At the tail of a quadcopter's camera pod, a post carries the hinge on which the lid swings back. This is the left one. Datum: the fixing bolt's axis at the sole.

- It stands in a groove 5.2 mm wide, whose full width reaches 2.5 mm behind the bolt axis and 3.5 mm ahead.
- An M3 bolt from below ends 6.8 mm above the sole.
- The M3 hinge screw runs crosswise, 3.8 mm behind the bolt axis and 21.5 mm up.
- Post and lid rail share a width of 5.1 mm at the hinge. The rail takes the outer half and is lowered on from above.
- Fully open, the lid's edge stops on the post 2.5 mm behind the hinge axis and 2.5 to 4 mm below it. A 50 N hand load then puts about 250 N on each post's hinge.
- Circuit boards begin 7 mm ahead of the bolt axis.
- Yearly need: 1,000.

The open lid decides this part. It levers on its stop and pulls about 250 N through an eye of 2.5 mm radius, which has 0.9 mm of wall round the screw and only half the width. The mean stress is 250 / (2 x 0.9 x 2.5) = 56 MPa, but the thin ring also bends, and I estimate a peak near 285, still to be tested. 6061 yields at about 276, so I mill the post from 7075.

The outer half is cut away at the hinge by 2.575 mm, which leaves 0.05 mm of play to the rail. A 0.3 mm lead-in faces upward, where the rail comes from.

From a sole 5 mm long the post steps back to a neck 4.3 mm deep. The neck's rear face is upright, 2.5 mm behind the hinge, so the lid's edge lies flat on it.

The M3 thread is 8 mm deep, and its drill runs out through the front slope.

The part in CadQuery (millimetres):

```python
"""Left post, drawn from the side in the quadcopter's own coordinates: X toward the tail, Y up, Z outward from the middle of the post's width.

The fixing bolt's axis meets the sole at X 25, Y 9.2, Z 0.
"""

import math
import cadquery as cq

BOTTOM_T = 4
ARM_T = 4
CLAMP_T = 2
M3, M3_PITCH, M3_CLEAR = 3, 0.5, 3.2
MOUTH_D = M3_CLEAR  # a tapped mouth in a clamped face is no wider than the hole that faces it
LEAD_IN = 0.3
EDGE_BREAK = 0.2
GROOVE_DEPTH = 0.8  # each foot and post stands in a groove that keeps it from turning on its bolt
LINK_W = 5.1
SIDE_PLAY = 0.05  # at each face of a knuckle, lap or groove
LEAD_SWEEP = 130  # knuckles and laps have a lead-in over the arc that goes in first
EYE_R, EYE_GAP = 2.5, 0.2
POST_Y, POST_D = 25, 5
POST_KNEE_Z, POST_NECK_Z, POST_NECK_D = 16.5, (22, 23.5), 4.3
KNEE_R = 5
POST_HOLE_L = 14.5
THREAD_L = 8  # in feet, posts and hood
RAIL_L = 32
RAIL_SLOPE = 28.5
LAP_D = (LINK_W + SIDE_PLAY) / 2  # each rail laps the outer side of its post
POST_LEAD = 90
CROWN = (-28.7, 37.9)
CROWN_R = 19
BROW_ANGLE = 63.5
BROW_L = 22.7
HOOD_WALL = 1.2


def step(point, length, angle):
    """The point that lies length away from point, at that angle."""
    return (point[0] + length * math.cos(math.radians(angle)), point[1] + length * math.sin(math.radians(angle)))


def on_brow(length, height):
    """A point along the hood's brow, at that height over its edge line."""
    return step(step(CROWN, CROWN_R + height, BROW_ANGLE), length, BROW_ANGLE - 90)


ARM_Z = BOTTOM_T
CLAMP_Z = ARM_Z + ARM_T
POD_Z = CLAMP_Z + CLAMP_T
SOLE_Z = POD_Z - GROOVE_DEPTH
HOOD_PIVOT = on_brow(BROW_L, EYE_R - HOOD_WALL)
TAIL_PIVOT = step(HOOD_PIVOT, RAIL_L, -RAIL_SLOPE)
SHOULDER = EYE_R + EYE_GAP


def eye_lead_in(pivot, z, side, angle):
    """What a lead-in takes off an eye's face at z, which looks to that side, over an arc about that direction."""
    start = step((0, 0), 1, angle - LEAD_SWEEP / 2)
    plane = cq.Plane(origin=(*pivot, z), xDir=(*start, 0), normal=(side * start[1], -side * start[0], 0))
    return (
        cq.Workplane(plane)
        .polyline([(EYE_R - 2 * LEAD_IN, LEAD_IN), (EYE_R + LEAD_IN, -2 * LEAD_IN), (EYE_R + LEAD_IN, LEAD_IN)])
        .close()
        .revolve(LEAD_SWEEP, (0, 0), (0, side))
    )


def post_blank():
    """The post as its outline leaves it, with its edges broken."""
    front, rear = POST_Y - POST_D / 2, POST_Y + POST_D / 2
    nape, top = TAIL_PIVOT[0] + EYE_R, TAIL_PIVOT[1]
    throat = nape - POST_NECK_D
    chin = top - math.sqrt(EYE_R**2 - (TAIL_PIVOT[0] - throat) ** 2)  # where the throat meets the eye
    return (
        cq.Workplane("XY", origin=(0, 0, -LINK_W / 2))
        .moveTo(front, SOLE_Z)
        .lineTo(rear, SOLE_Z)
        .lineTo(rear, POST_KNEE_Z)
        .lineTo(nape, POST_NECK_Z[1])
        .lineTo(nape, top)
        .threePointArc((TAIL_PIVOT[0], top + EYE_R), (throat, chin))
        .lineTo(throat, POST_NECK_Z[0])
        .lineTo(front, POST_KNEE_Z)
        .close()
        .extrude(LINK_W)
        .edges("|Z")
        .filter(lambda e: SOLE_Z + 1 < e.Center().y < top - 1)
        .fillet(KNEE_R)
        .faces("<Z or >Z")
        .edges()
        .chamfer(EDGE_BREAK)
    )


lap = (
    cq.Workplane("XY", origin=(*TAIL_PIVOT, LINK_W / 2 - LAP_D))
    .rect(4 * SHOULDER, 2 * SHOULDER)
    .extrude(LAP_D)
)
lead_in = eye_lead_in(TAIL_PIVOT, LINK_W / 2 - LAP_D, 1, POST_LEAD)
eye = cq.Workplane("XY", origin=(*TAIL_PIVOT, LINK_W / 2))
sole = cq.Workplane("XZ", origin=(POST_Y, SOLE_Z, 0))

result = (
    post_blank()
    .cut(lap)
    .cut(lead_in)
    .copyWorkplane(eye)
    .hole(M3_CLEAR)
    .copyWorkplane(sole)
    .hole(M3 - M3_PITCH, POST_HOLE_L)
    .copyWorkplane(sole)
    .cskHole(M3, MOUTH_D, 90, THREAD_L)
)
```
